The load deck of a factory cart needs an edge that takes knocks from trolleys and keeps its rubber mat in place. This piece edges one half of the deck; two meet at mid-length. Heights are from the floor and plan sizes from the deck's centre, in mm.
- Deck plate: 472 wide, 586 long, corner radius 86, 3 thick, underside at 211.
- Painted covers below it: 470 x 584, top edge at 210. The gap under the deck must be hidden, with at least 5 of overlap.
- The mat on the deck is 3 thick. The edge must hold it but stay below its top, so boxes slide on freely.
- Hands and trouser legs brush past it.
- 400 a year, no press tools.

Heights first: 6 mm of overlap on the covers, the 1 mm gap, 3 mm of deck and 2 mm beside the mat add up to 12 mm. The mat still stands 1 mm proud. Flat bar of 12 x 5 mm in S235 gives that section straight from stock, and it is solid enough to take knocks that would dent a folded sheet edge.

Each half is a U, 482 mm wide and 298 deep, bent from a bar about 990 mm long. The inside radius is 86 mm, so the bar follows the deck plate's corners. The bar bends the easy way, across its 5 mm; the outer skin stretches by 2.5 / 88.5, under 3%.

The long edges are rounded to 1.5 mm for hands and clothes. The two ends stay square, so that the halves butt cleanly for welding.

The part in FreeCAD (millimetres):

```python
"""Deck rim. Its underside is at z = 0, which lies 204 above the floor."""

import FreeCAD as App
import Part
from FreeCAD import Vector

HALF_W, HALF_L, CORNER = 235, 292, 85
RIM_OUT = 6
RIM_W = 5
RIM_H = 12
RIM_R = 1.5


def block(half_width, length, radius):
    """A block from y = 0 to y = -length, with its two far corners rounded."""
    box = Part.makeBox(2 * half_width, length, RIM_H, Vector(-half_width, -length, 0))
    corners = [
        e for e in box.Edges
        if e.BoundBox.ZLength > RIM_H / 2 and e.CenterOfMass.y < -length / 2
    ]
    return box.makeFillet(radius, corners)


outside = block(HALF_W + RIM_OUT, HALF_L + RIM_OUT, CORNER + RIM_OUT)
inside = block(HALF_W + RIM_OUT - RIM_W, HALF_L + RIM_OUT - RIM_W, CORNER + RIM_OUT - RIM_W)
rim = outside.cut(inside)

edges = [e for e in rim.Edges if e.BoundBox.ZLength < 0.01 and e.CenterOfMass.y < -1]
rim = rim.makeFillet(RIM_R, edges)

result = rim
Part.show(result)
```
